One shaft in a toy robot's clockwork is driven by a gear of 30 teeth and must itself drive two others: the crank gear, 30 teeth, at equal speed, and the governor's pinion, 10 teeth, three times as fast. All are module 0.4, 20 degrees, with profile shifts of −0.35, +0.35 and +0.35, at centres of 8.05, 12.05 and 8.05 mm. Measured along the shaft from its collar, the driving gear's teeth lie from 0.4 to 2.2, the crank gear's from 2.8 to 4.6, the governor pinion's from 0 to 4.6, and a frame plate stands at 5.1. The driving gear is to turn this shaft threefold. Its knurled seat is 2.10 across and 3 long, next to the collar. Forcing the key loads the input teeth with 10.4 N. 20,000 a year.

Two sets of teeth on one shaft can be one moulding, which fixes them to each other and saves a pressed joint. Acetal suits the speed and the light oiling.

The input side is a pinion of 10 teeth with +0.35 shift, which thickens teeth that would otherwise be undercut. It is 2.8 mm long, so the driving gear runs inside it with 0.4 and 0.6 to spare. The forced key's 10.4 × 2 = 20.8 N mm puts 8.2 N on a tooth's tip, which gives 6 × 8.2 × 0.84/(1.8 × 0.66²) = 53 MPa.

Behind it stands a wheel of 30 teeth, 1.8 thick, with −0.35 shift. It drives both outputs and ends 0.5 mm short of the frame plate.

The 2.05 bore runs right through and is tight on the knurl. A 0.3 mm lead-in at the pinion's end guides it on, up to the collar.

The part in build123d (millimetres):

```python
"""Cluster gear. Origin on the wheel's outer face, toward the frame plate; z runs to the shaft's collar, at 4.6."""

from math import acos, cos, degrees, pi, radians, sin, tan
from build123d import *

LEAD = 0.3  # lead-in of the bore
MODULE = 0.4
PRESSURE = 20
SHIFT = 0.35
DEDENDUM = 1.35
BACKLASH = 0.05
WHEEL_TEETH = 30
PINION_TEETH = 10
WHEEL_T = 1.8
PINION_L = 2.8
SHAFT_D = 2
SLIP = 0.05


def polar(r, angle):
    return Vector(r * cos(radians(angle)), r * sin(radians(angle)))


Z = Vector(0, 0, 1)
SIDES = (-1, 1)


def upward(face):
    return face if face.normal_at().Z > 0 else -face


def gear_outline(teeth, shift, module=MODULE):
    """Involute teeth with round roots, the first one on +x."""
    pitch = module * teeth / 2
    base, tip, root = pitch * cos(radians(PRESSURE)), pitch + module * (1 + shift), pitch - module * (DEDENDUM - shift)

    def involute(r):
        return tan(a := acos(min(base / r, 1))) - a

    def half(r):
        thickness = module * (pi / 2 + 2 * shift * tan(radians(PRESSURE))) - BACKLASH
        return degrees(thickness / 2 / pitch + involute(pitch) - involute(r))

    flank, edges = (base, (base + tip) / 2, tip), []
    for at in (360 * k / teeth for k in range(teeth)):
        for side in SIDES:
            edges.append(Edge.make_three_point_arc(*(polar(r, at + side * half(r)) for r in flank)))
        edges.append(Edge.make_line(polar(tip, at - half(tip)), polar(tip, at + half(tip))))
        edges.append(Edge.make_three_point_arc(polar(base, at + half(base)), polar(root, at + 180 / teeth), polar(base, at + 360 / teeth - half(base))))
    return upward(Face(Wire(edges)))


def bores(plane, d, *places, depth=5):
    with BuildSketch(plane) as sketch:
        with Locations(*places):
            Circle(d / 2)
    extrude(sketch.sketch, depth, both=True, mode=Mode.SUBTRACT)


def lead_in_bore(d, z, way):
    """A bore on the axis, chamfered on the face at z, which looks this way along it."""
    bores(Plane.XY, d, (0, 0))
    with Locations(Plane((0, 0, z), z_dir=Z * way)):
        Cone(d / 2, d / 2 + LEAD, LEAD, align=(Align.CENTER, Align.CENTER, Align.MAX), mode=Mode.SUBTRACT)


WHEEL_BORE, CLUSTER_L = SHAFT_D + SLIP, WHEEL_T + PINION_L

with BuildPart() as gear:
    extrude(gear_outline(WHEEL_TEETH, -SHIFT), WHEEL_T)
    extrude(gear_outline(PINION_TEETH, SHIFT), CLUSTER_L)
    lead_in_bore(WHEEL_BORE, CLUSTER_L, 1)

result = gear.part
```
